Inside an instrument's box, one frame must hold boards and fan. Measure back from the box's front face, and from the housing's centre seen from the front.

- Housing: 95 × 118 mm inside; a screw port on the left wall reaches in to 44.1 mm. M4 screws enter from the left at 44 mm (34.5 mm up) and 151 mm (34.5 mm up and down).
- Sleeve: rear face at 9 mm, axis 12 mm below centre, M3 threads on a 68 mm circle at 45, 135, 225 and 315°. A 54 mm socket flange sits on that face.
- Supply board: upright, left face 33 mm left; holes at 62 and 168 mm, ±33 mm high.
- Processor board: across the box at 187.4 mm; holes ±32 mm sideways, ±46 mm high. Its wires run forward.
- Fan: 40 mm square, 37.4 mm bore, holes 32 mm apart, at 150 mm and 8 mm right, blowing out through the floor.

It carries their weight. 1,000 a year.

Sleeve, side wall and processor board lie on three sides of the box, so the frame is a U, laser cut and bent from one 1.5 mm sheet. 5052-H32 takes the 1.5 mm inside radius without cracking.

The U's back stands 41 mm left of centre, which clears the housing's screw port by 3.1 mm. Three 7.1 mm holes in it take pressed-in M4 posts that bridge the gap to the wall. The 4.2 mm holes take pressed-in posts for the boards.

The front leg is screwed to the sleeve. Its 56 mm hole leaves 1 mm round the socket's flange, so the leg lies flat on the sleeve's face. The rear leg has a 66 × 80 mm window for the processor's wires.

A 44 mm wide tab, bent from the back's lower edge, is the fan's shelf. It lies 0.5 mm above the floor, so little air escapes sideways back into the box. Its opening equals the fan's 37.4 mm bore, and four 3 mm holes take pressed-in studs.

CAD program (CadQuery, mm):

```python
"""Chassis."""

import cadquery as cq

DIAGONALS = (45, 135, 225, 315)
BOX_L = 197
BOX_RISE = 12
FRONT_T, REAR_T = 3, 1.5
INNER_W = 95
INNER_H = 118
SIDE_SCREW_Z = 34.5
SIDE_SCREWS = ((-151, SIDE_SCREW_Z), (-44, SIDE_SCREW_Z), (-151, -SIDE_SCREW_Z))
M3_HOLE = 3.4
SLEEVE_T = 6
SLEEVE_SCREW_R = 34
CHASSIS_T, CHASSIS_H, CHASSIS_LEG, CHASSIS_HOLE, CHASSIS_WINDOW = 1.5, 104, 81, 56, (66, 80)
POST_L = 8
POST_D = 4.2
SIDE_POST_D = 7.1
BOARD_T = 1.6
SIDE_BOARD_X = -115
SIDE_POSTS = [(u, v) for u in (-53, 53) for v in (-33, 33)]
REAR_POSTS = [(u, v) for u in (-32, 32) for v in (-46, 46)]
DSUB_H = 6.5
FAN_PITCH = 32
FAN_BORE = 37.4
FAN_X = -150
FAN_Y = 8
SHELF_W = 44
SHELF_GAP = 0.5
SLEEVE_BACK = -FRONT_T - SLEEVE_T
CHASSIS_Y = -INNER_W / 2 + POST_L - CHASSIS_T
PROCESSOR_X = -BOX_L + REAR_T + DSUB_H + BOARD_T
CHASSIS_BACK = PROCESSOR_X + POST_L - CHASSIS_T
SHELF_Z = SHELF_GAP - INNER_H / 2


def shifted(points, by):
    return [(u + by[0], v + by[1]) for u, v in points]


def angle_section(plane, foot, height, t):
    """Section of a sheet bent to an L, with an inside radius of one thickness; its outer corner is the origin."""
    return (
        plane.moveTo(foot, 0)
        .lineTo(foot, t)
        .lineTo(2 * t, t)
        .tangentArcPoint((t, 2 * t), relative=False)
        .lineTo(t, height)
        .lineTo(0, height)
        .lineTo(0, 2 * t)
        .tangentArcPoint((2 * t, 0), relative=False)
        .close()
    )


def channel(plane, width, height, t):
    """Section of a sheet bent to a U, with an inside radius of one thickness; its back lies on y = 0."""
    w = width / 2
    return (
        plane.moveTo(w, height)
        .lineTo(w - t, height)
        .lineTo(w - t, 2 * t)
        .tangentArcPoint((w - 2 * t, t), relative=False)
        .lineTo(-w + 2 * t, t)
        .tangentArcPoint((-w + t, 2 * t), relative=False)
        .lineTo(-w + t, height)
        .lineTo(-w, height)
        .lineTo(-w, 2 * t)
        .tangentArcPoint((-w + 2 * t, 0), relative=False)
        .lineTo(w - 2 * t, 0)
        .tangentArcPoint((w, 2 * t), relative=False)
        .close()
    )


def fan_openings(plane, hole):
    return plane.circle(FAN_BORE / 2).rarray(FAN_PITCH, FAN_PITCH, 2, 2).circle(hole / 2)


# the fan's shelf
shelf = angle_section(
    cq.Workplane("XY", origin=(CHASSIS_Y, SHELF_Z, FAN_X)),
    FAN_Y + SHELF_W / 2 - CHASSIS_Y,
    -SHELF_Z,
    CHASSIS_T,
).extrude(SHELF_W / 2, both=True)

chassis = channel(
    cq.Workplane("ZX", origin=(CHASSIS_Y, 0, (SLEEVE_BACK + CHASSIS_BACK) / 2)),
    SLEEVE_BACK - CHASSIS_BACK,
    CHASSIS_LEG,
    CHASSIS_T,
).extrude(CHASSIS_H / 2, both=True)

front_openings = (
    cq.Workplane("XY", origin=(0, -BOX_RISE, SLEEVE_BACK))
    .circle(CHASSIS_HOLE / 2)
    .polarArray(SLEEVE_SCREW_R, DIAGONALS[0], 360, len(DIAGONALS))
    .circle(M3_HOLE / 2)
    .extrude(CHASSIS_T, both=True)
)
rear_window = (
    cq.Workplane("XY", origin=(0, 0, CHASSIS_BACK))
    .rect(*CHASSIS_WINDOW)
    .extrude(CHASSIS_T, both=True)
    .edges("|Z")
    .fillet(5)
)
rear_holes = (
    cq.Workplane("XY", origin=(0, 0, CHASSIS_BACK))
    .pushPoints(REAR_POSTS)
    .circle(POST_D / 2)
    .extrude(CHASSIS_T, both=True)
)
side_holes = (
    cq.Workplane("ZY", origin=(CHASSIS_Y, 0, 0))
    .pushPoints(shifted(SIDE_POSTS, (SIDE_BOARD_X, 0)))
    .circle(POST_D / 2)
    .pushPoints(SIDE_SCREWS)
    .circle(SIDE_POST_D / 2)
    .extrude(CHASSIS_T, both=True)
)
shelf_openings = fan_openings(
    cq.Workplane("ZX", origin=(FAN_Y, SHELF_Z, FAN_X)), 3
).extrude(CHASSIS_T, both=True)

result = (
    chassis.union(shelf)
    .cut(front_openings)
    .cut(rear_window)
    .cut(rear_holes)
    .cut(side_holes)
    .cut(shelf_openings)
)
```
